A camera head of about 12 kg hangs from a steel bracket inside a robot's nose, and this part joins the two. The head's round flange, 120 mm across, has four M8 threads on a 100 mm circle, at 45 degrees to the robot's length, and a rim 66 mm across that stands up 3 mm in its middle and should centre it. A plug and cable come up through that middle. The plastic cover between bracket and head has an opening 93 mm wide that ends 46.5 mm in front of the head's axis. Its lowest edge hangs 13.9 mm under the bracket and may not touch the flange. Shocks reach 3 g. Sixty a year are built.

The flange is wider than the opening in the cover, so the head has to hang below the cover, with something solid between it and the bracket. A single plate does it. I take 15.88 mm S235, which leaves 2 mm between the cover's lowest edge and the flange.

A square of 90 mm fits the 93 mm opening with 1.5 mm at each side and in front. It also puts its corners where the four screws are, so each 9 mm hole keeps 5 mm of steel to the edges. A round plate of 90 mm would miss the screws: it ends 45 mm from the middle, and their holes only begin at 45.5 mm.

The middle hole is 66.5 mm. It takes the flange's 66 mm rim, which centres the head, and leaves room for plug and cable.

The screws run from the bracket through the plate into the flange, so the plate is only pressed and needs no threads. It is laser-cut and drilled, with corners rounded to 8 mm.

CAD program (FreeCAD, mm):

```python
"""Pan pad."""

import math
import FreeCAD as App
import Part
from FreeCAD import Vector

CLEAR = {3: 3.4, 4: 4.5, 5: 5.5, 6: 6.6, 8: 9, 10: 11, 12: 13}
PAN_PCD = 100
PAD_SIZE = 90
PAD_T = 15.88
PAD_BORE = 66.5


def polar(radius, angle):
    return radius * math.cos(math.radians(angle)), radius * math.sin(math.radians(angle))


PAN_BOLTS = [polar(PAN_PCD / 2, a) for a in (45, 135, 225, 315)]

p = Part.makeBox(PAD_SIZE, PAD_SIZE, PAD_T, Vector(-PAD_SIZE / 2, -PAD_SIZE / 2, 0))
p = p.makeFillet(8, [e for e in p.Edges if e.BoundBox.ZLength > PAD_T / 2])

holes = [Part.makeCylinder(PAD_BORE / 2, PAD_T + 2, Vector(0, 0, -1))]
for x, y in PAN_BOLTS:
    holes.append(Part.makeCylinder(CLEAR[8] / 2, PAD_T + 2, Vector(x, y, -1)))

result = p.cut(holes)
Part.show(result)
```
